- Carries power along the inside of a helicopter's tail boom, from a front stub shaft to a rear one.
- Speed 7,140 rpm. Torque 0.6 N m in the hover and about 1.5 N m at full pedal.
- Datum is the front stub's shoulder. The rear stub's shoulder is 1,080.5 mm behind it.
- Each stub has a 20 mm spigot, which can be turned to suit.
- Three ball bearings of 8 mm bore support it, centred 275, 555 and 825 mm behind the datum.
- The front stub's own bearing is 6.5 mm ahead of the datum. The rear stub is held 11 mm behind its shoulder.
- The rear end is free to slide as the boom warms.
- It must stay well below its whirling speed. 20 a year.

Whirl decides this part, not strength. The longest span is about 281 mm. Drawn 304 tube, 7.94 mm outside with a 0.5 mm wall, has EI = 16.2 N m² and weighs 0.092 kg/m. It whirls at (π / 0.281)² x √(16.2 / 0.092) = 1,660 rad/s, or about 15,800 rpm. That is 2.2 times the working speed.

The outside suits the 8 mm bearings at its nominal size, with 0.06 mm left for adhesive. Ordinary drawn tube may come 0.1 mm oversize, and then no bearing goes on. Order it at 7.98 mm outside at most, and try a bearing along each length before sawing; then nothing needs turning or grinding. Stainless needs no coating under the glue either.

At 1.5 N m the shear stress in the wall is 1,500 x 3.97 / 162 = 37 MPa. The glue on a 20 mm spigot carries about 1 MPa.

All that remains is to saw the tube to 1,080.5 mm with square ends. The sliding rear end forgives a small error in length.

The model, in OpenSCAD:

```openscad
// Torque tube.

$fn = 96;

TAIL_X = -1289;
MODULE = 1.5;
GEAR_TEETH = 120;
PINION_TEETH = 14;
CRANK_X = MODULE * (GEAR_TEETH + PINION_TEETH) / 2;
TUBE_D = 7.938;
TUBE_WALL = 0.5;
// at each end of the drive, from where the shafts' axes cross to the back of the bevel gear's hub
FRONT_SHOULDER = 22;
REAR_SHOULDER = 18;
JOURNAL = 22;
CUP_L = 14;
TUBE_FRONT = -CRANK_X - FRONT_SHOULDER - JOURNAL - 4;
TUBE_REAR = TAIL_X + REAR_SHOULDER + JOURNAL + CUP_L + 6;

d = TUBE_D;
wall = TUBE_WALL;
length = TUBE_FRONT - TUBE_REAR;
eps = 0.01;

difference() {
    cylinder(d = d, h = length);
    translate([0, 0, -eps])
        cylinder(d = d - 2 * wall, h = length + 2 * eps);
}
```
